A hollow adjusting screw in a pump's clamp contains a compression spring, and this small part closes its outer end, takes the spring's push and can be removed with a plain screwdriver. The screw is 6.5 mm across at that end, its 4.3 mm bore is tapped M5 x 0.5 for the outer 7 mm, and the spring, 4 mm across, must be stopped 5.5 below the end face. The push is 22 to 55 N and changes whenever a user sets or opens the clamp; water and ethanol get on it, and two go into each pump, 4,000 a year.

The spring must stop 5.5 mm below the end face, so the shank is 5.5 mm long under a head that seats on that face. The seat fixes the spring's length without any setting by the fitter.

The shank is threaded M5 x 0.5. About 4 mm of full thread gives eight turns, plenty for 55 N. Its tip narrows to 4.3 mm, which leads it into the thread and still covers the 4 mm spring. A 1 mm neck of the same diameter under the head gives the threading tool its run-out, so the head comes down flat.

The head is 6 mm across and 2 mm high, just inside the screw's 6.5 mm, with its edge bevelled by 0.5 mm because fingers turn the screw there. A slot 1 mm wide and 1 mm deep takes the screwdriver. I turn it from stainless 303 bar, which threads cleanly and doesn't rust in the wet, and mill the slot.

The model, in CadQuery:

```python
"""Plug. M5 x 0.5; shuts the spring in, and takes a screwdriver."""

import cadquery as cq

PLUG_D = 5
PLUG_NECK = 4.3
PLUG_L = 5.5
PLUG_HEAD = (6, 2)
PLUG_SLOT = (1, 1)


def turned(*profile):
    """Revolves a profile of (radius, z) about Z."""
    return cq.Workplane("XZ").polyline(profile).close().revolve(360, (0, 0, 0), (0, 1, 0))


r, neck, (head, high) = PLUG_D / 2, PLUG_NECK / 2, PLUG_HEAD
slot_width, slot_depth = PLUG_SLOT

plug = turned(
    (0, -PLUG_L),
    (neck, -PLUG_L),
    (r, 0.35 - PLUG_L),
    (r, -1),
    (neck, -1),
    (neck, 0),
    (head / 2, 0),
    (head / 2, high - 0.5),
    (head / 2 - 0.5, high),
    (0, high),
)
slot = (
    cq.Workplane("XY", origin=(0, 0, high))
    .rect(head, slot_width)
    .extrude(-slot_depth)
)

result = plug.cut(slot)
```
